- Leads hoses and cables down through a machine's station plate beside a wire gripper, and keeps clipped ends of 0.6 mm wire from following them.
- Seat: a round-ended recess 98 x 30, 5 deep, over an opening of 92 x 24. Nothing may stand above the plate.
- Positions from the recess's centre, x across and y along it.
- Four air hoses, 4 mm outside: (4, −32), (−7, 8), (−1, 34), (6, 20).
- Two cables of about 4 mm: (−6, −37), (2, −41). Reed switches of 4 x 4 x 22 must go through at the same places, with the part already fitted.
- The gripper rises 30 mm, so some of the lines flex above the plate.
- Light oil drips from the cutters.
- Four per machine, 120 a year.

This part must close round six lines, yet let switches through that are larger than their cables. Rubber does both. I take NBR because of the oil, and cut it by laser from 5 mm sheet, as 120 a year pay for no mould.

The outline is 97.6 x 29.6, which leaves 0.2 all round in the recess. The edge rests on the 3 mm ledge, and 5 mm of thickness brings the top flush. It is glued in, so a moving hose can't lift it.

The hose holes are 4 mm, the same as the hoses, and leave no gap. A switch measures 5.7 mm across its corners and would jam in a 4 mm hole. Each cable hole is therefore crossed by a slit 9 long, which opens for the switch and springs back round the cable. On either side of its cable 2.5 mm of each slit stays open, and through a slit 0.6 wide, as wide as the wire is thick, a wire end that stands upright could drop. So each slit is a single pass of the laser, 0.3 wide at most, which is half the wire's thickness. At 9 long it still opens for the switch: the edge of hole and slit measures 22 mm round, and the switch 16. The slits remain the weakest point of the seal.

The model, in build123d:

```python
"""Hose grommet."""

from build123d import *

UP = (0, 0, 1)
RIGHT = (1, 0, 0)
CUT = Mode.SUBTRACT
HOSE_D = 4
GROMMET, GROMMET_T, GROMMET_HOLES = (30, 98), 5, [(4, -32, 0), (-7, 8, 0), (-1, 34, 0), (6, 20, 0)]
REED_HOLES = [(-6, -37, 0), (2, -41, 0)]


def at(point, way=UP, across=None):
    """A place whose z points along way; on an upright face its y points up."""
    across = across or (RIGHT if abs(way[2]) > 0.9 else Vector(UP).cross(Vector(way)))
    return Plane(point, across, way).location


def rounds(diameter, points, way, length, mode=Mode.ADD):
    with Locations(*[at(p, way) for p in points]):
        Cylinder(diameter / 2, length, align=(Align.CENTER, Align.CENTER, Align.MIN), mode=mode)


def drill(diameter, points, way, depth):
    rounds(diameter, points, way, depth, CUT)


def slots(width, length, points, way, depth, angle=0):
    for point in points:
        with BuildSketch(Plane(at(point, way))) as sketch:
            SlotOverall(length, width, rotation=angle)
        extrude(sketch.sketch, depth, mode=CUT)


with BuildPart() as piece:
    with BuildSketch():
        SlotOverall(GROMMET[1] - 0.4, GROMMET[0] - 0.4, rotation=90)
    extrude(amount=GROMMET_T)
    drill(HOSE_D, GROMMET_HOLES, UP, GROMMET_T)
    drill(4, REED_HOLES, UP, GROMMET_T)
    slots(0.3, 9, REED_HOLES, UP, GROMMET_T, 90)  # a reed switch is pushed through; one pass of the laser, too narrow for the wire

result = piece.part
```
